Adapter between a robot's tool flange and the bar that carries two grippers.

Robot side: ISO 9409-1-125-6-M10. The flange is 160 across, with six M10 threads on a 125 circle and a centring recess of 80 that is free for 10 mm of depth. A 10 mm pin stands 12 mm out of it on the same circle, midway between two threads. Its head is a diamond, ground to g6, with its two lands facing round the circle.

Tool side: an aluminium tube, 50 wide and 60 high, lies flat across the middle, at right angles to the line from the centre to the pin.

Gripper and load weigh 20 kg, centred 150 from the flange, and are swung at up to 3 g. The gripper must come off and go back without the robot being taught again. Three a year.

To return to the same place the plate needs a centre and one direction. So it has a spigot of 79.96 mm, 7 mm deep, which fits the recess and stays 3 mm off its free depth, and a hole for the pin. Spigot and plate are milled from one piece of 6061, so nothing between them can shift. The tube is aluminium too and is welded on. The welds pull the plate out of flat, so the face to the flange and the spigot keep 1 mm of stock until then; they are finished, and the pin's hole is reamed, after welding.

Two of the six threads lie under the tube, where no key reaches. I use the other four, 54 mm to each side of the tube's middle, which leaves room beside it for the heads. The load is 20 × 9.81 × 3 × 0.15 = 88 N m, under 1 kN per screw.

The plate is 20 mm thick and 160 wide like the flange. Along the tube it is 220 long, for longer welds.

The model, in CadQuery:

```python
"""Gripper plate."""

import math
import cadquery as cq

FREE = {3: 3.4, 4: 4.5, 5: 5.5, 6: 6.6, 8: 9, 10: 11, 12: 13.5, 16: 17.5, 20: 22}  # clearance holes
LEAD = 1  # what the spigot's lead-in chamfer takes off its diameter


def ring(circle, count, first=45, middle=(0, 0)):
    """Points on a bolt circle."""
    turns = [math.radians(first + 360 * k / count) for k in range(count)]
    return [(middle[0] + circle / 2 * math.cos(t), middle[1] + circle / 2 * math.sin(t)) for t in turns]


TOOL_D = 160
TOOL_BOLTS = ring(125, 6, 0)
TOOL_RECESS = 80
TOOL_DOWEL = (0, 62.5)
TOOL_SPIGOT = 7
GRIP_PLATE_T = 20
GRIP_BOLTS = [(y, x) for x, y in TOOL_BOLTS if abs(y) > 1]

GRIP_SPIGOT = TOOL_RECESS - 0.04


result = (
    cq.Workplane("XY")
    .rect(TOOL_D, TOOL_D + 60)
    .extrude(GRIP_PLATE_T)
    .edges("|Z")
    .fillet(30)
    .faces("<Z")
    .workplane()
    .circle(GRIP_SPIGOT / 2)
    .extrude(TOOL_SPIGOT)
    .faces("<Z")
    .edges()
    .chamfer(LEAD / 2)
    .faces(">Z")
    .workplane(origin=(0, 0, GRIP_PLATE_T))
    .pushPoints(GRIP_BOLTS)
    .hole(FREE[10])
    .pushPoints([TOOL_DOWEL[::-1]])
    .hole(10)
)
```
